The left half of an upper arm's skin hides a beam and a joint module from fingers and dust. The shoulder axis is y through the datum, and z runs along the arm to the elbow axis at 165. A right half ends at y = 56.5, with rounded ends at z = -35 and 198; its edge runs from x = -43 to 34 at z = 10, -53 to 11 at z = 72, -42 to 24 at z = 130 and -34 to 33 at z = 160. Inside, the beam's face lies at y = 71, with M2.5 threads at x = -12, z = 42 and 99. The elbow module is 52 mm in diameter and reaches y = 108. Outside, nothing limits it. It must come off without disturbing the right half, and bears only knocks. Twenty per year.

The edge is given by the other half, so the freedom lies in how the shell bulges outward. It is 79 mm from the datum at the shoulder, where little lies beneath, and swells to 111.5 mm over the elbow module. With a wall of 1.8 mm that leaves about 2 mm over the module.

Such a surface, bowed and swelling, would need a mould for most other plastic processes. Twenty a year are printed in PA12 powder instead, then sanded and painted white.

Two 8 mm posts reach down to the beam's threads. Each has a 2 mm floor under the screw's head and a 5.4 mm well, so the heads are sunk. The shell carries no load, and two screws are enough. A 0.4 mm gap to the other half takes up the print's scatter, so this half can be removed alone once the warning tape round the arm is cut.

CAD program (CadQuery, mm):

```python
"""Upper arm left cover."""

import math
import cadquery as cq

CLEAR, HEAD = 2.7, 5.4
WALL, PARTING, SEAM = 1.8, 0.7, 0.4
START, END = 35, 33
ROWS = [
    (-35, -37, 35, 32.5, 78, (2.6, 4.5), 56), (10, -43, 34, 32.5, 79, (2.6, 4.5), 56), (42, -51, 24, 32.5, 82, (2.3, 3.6), 56),
    (72, -53, 11, 27, 85, (2.1, 2.7), 56), (100, -50, 11, 29, 91, (2.3, 3), 56), (130, -42, 24, 32.5, 104, (3, 5), 56),
    (160, -34, 33, 32.5, 111.5, (4.2, 6.5), 56), (198, -33, 33, 32.5, 111.5, (4.2, 6.5), 56)]
BEAM_X, BEAM_TOP = -12, 71
COVER_POSTS = [(BEAM_X, z) for z in (42, 99)]
POST_D, POST_FLOOR = 8, 2


def section_wire(x, y0, y1, z0, z1, n, mid):
    """The outline across the arm at x along it: y0 to y1 wide at height mid, z0 to z1 high. n (above, below): 2 an ellipse, 6 nearly square."""
    y, half, edges = (y0 + y1) / 2, (y1 - y0) / 2, []
    for high, power in zip((z1 - mid, z0 - mid), n):
        turns = [k * math.pi / 400 for k in range(401)]
        rise = [abs(math.sin(t)) ** (2 / power) if 0 < k < 400 else 0 for k, t in enumerate(turns)]
        fine = [cq.Vector(y + half * math.copysign(abs(math.cos(t)) ** (2 / power), math.cos(t)), mid + high * r, x)
                for t, r in zip(turns, rise)]
        run = [0]
        for a, b in zip(fine, fine[1:]):
            run.append(run[-1] + (b - a).Length)
        points, i = [fine[0]], 0
        for k in range(1, 12):
            s = run[-1] * k / 12
            while run[i + 1] <= s:
                i += 1
            points.append(fine[i] + (fine[i + 1] - fine[i]) * ((s - run[i]) / (run[i + 1] - run[i])))
        points.append(fine[-1])
        ways = [cq.Vector(0, math.copysign(run[-1] / 12, way * high), 0) for way in (1, -1)]
        edges.append(cq.Edge.makeSpline(points, tangents=ways, parameters=list(range(13)), scale=False))
    return cq.Wire.assembleEdges(edges)


def round_end(row, depth):
    """Rows that close an end over depth, as if its section were swung about the joint's axis."""
    x, y0, y1, z0, z1, n, mid = row
    y, out = (y0 + y1) / 2, []
    for f in (0.12, 0.2, 0.3, 0.4, 0.5, 0.6, 0.7, 0.8, 0.87, 0.93, 0.97, 0.99, 1):
        above, below = ((1 - (1 - f * f) ** (p / 2)) ** (1 / p) for p in n)
        out.append((x + depth * (1 - math.sqrt(1 - f * f)), y + (y0 - y) * f, y + (y1 - y) * f, mid + (z0 - mid) * below, mid + (z1 - mid) * above,
                    tuple(2 + (p - 2) * f for p in n), mid))
    return out


def even(rows, count=32):
    """Rows at even steps, on curves that pass through the given ones and never overshoot them."""
    flat = [(*r[:5], *r[5], r[6]) for r in rows]
    steps = [math.hypot(b[0] - a[0], max(abs(v - u) for u, v in zip(a[1:5], b[1:5]))) for a, b in zip(flat, flat[1:])]
    rates = [[(v - u) / h for u, v in zip(a, b)] for a, b, h in zip(flat, flat[1:], steps)]
    slopes = [rates[0], *([2 * p * q / (p + q) if p * q > 0 else 0 for p, q in zip(a, b)] for a, b in zip(rates, rates[1:])), rates[-1]]
    out = []
    for i in range(count):
        s, k = i * sum(steps) / (count - 1), 0
        while k < len(steps) - 1 and s > steps[k]:
            s, k = s - steps[k], k + 1
        t, h = s / steps[k], steps[k]
        r = [(1 + 2 * t) * (1 - t) ** 2 * a + t * (1 - t) ** 2 * h * p + t * t * (3 - 2 * t) * b + t * t * (t - 1) * h * q
             for a, b, p, q in zip(flat[k], flat[k + 1], slopes[k], slopes[k + 1])]
        out.append((*r[:5], (r[5], r[6]), r[7]))
    return out


def skin(wall=0.0):
    """A smooth solid through the rows, with round ends. With wall: the room inside."""
    rows = ROWS
    if wall:
        near = [(rows[max(k - 1, 0)], rows[min(k + 1, len(rows) - 1)]) for k in range(len(rows))]
        rows = [(r[0], *(r[i] + wall * math.hypot(1, (b[i] - a[i]) / (b[0] - a[0])) * (1 if i % 2 else -1) for i in range(1, 5)), *r[5:])
                for r, (a, b) in zip(rows, near)]
    for way, depth in ((1, START), (-1, END)):
        first, *rest = rows[::way]
        first = (first[0] + way * wall, *first[1:])
        rows = (round_end(first, way * (depth - wall)) + rest)[::way]
    return cq.Workplane(obj=cq.Solid.makeLoft([section_wire(*r) for r in even(rows)]))


def post_cylinders(y, d, height):
    """Cylinders at the cover's posts, from y outwards."""
    return cq.Workplane("XZ", origin=(0, y, 0)).pushPoints(COVER_POSTS).circle(d / 2).extrude(-height)


middle = ROWS[0][6]
pillars = post_cylinders(BEAM_TOP, POST_D, 90).intersect(skin(WALL / 2))
other_half = (
    cq.Workplane("XY")
    .box(198, 200 + middle + PARTING + SEAM / 2, 398, centered=False)
    .translate((-99, -200, -99))
)

result = (
    skin()
    .cut(skin(WALL))
    .cut(other_half)
    .union(pillars)
    .cut(post_cylinders(BEAM_TOP, CLEAR, 99))
    .cut(post_cylinders(BEAM_TOP + POST_FLOOR, HEAD, 99 - POST_FLOOR))
)
```
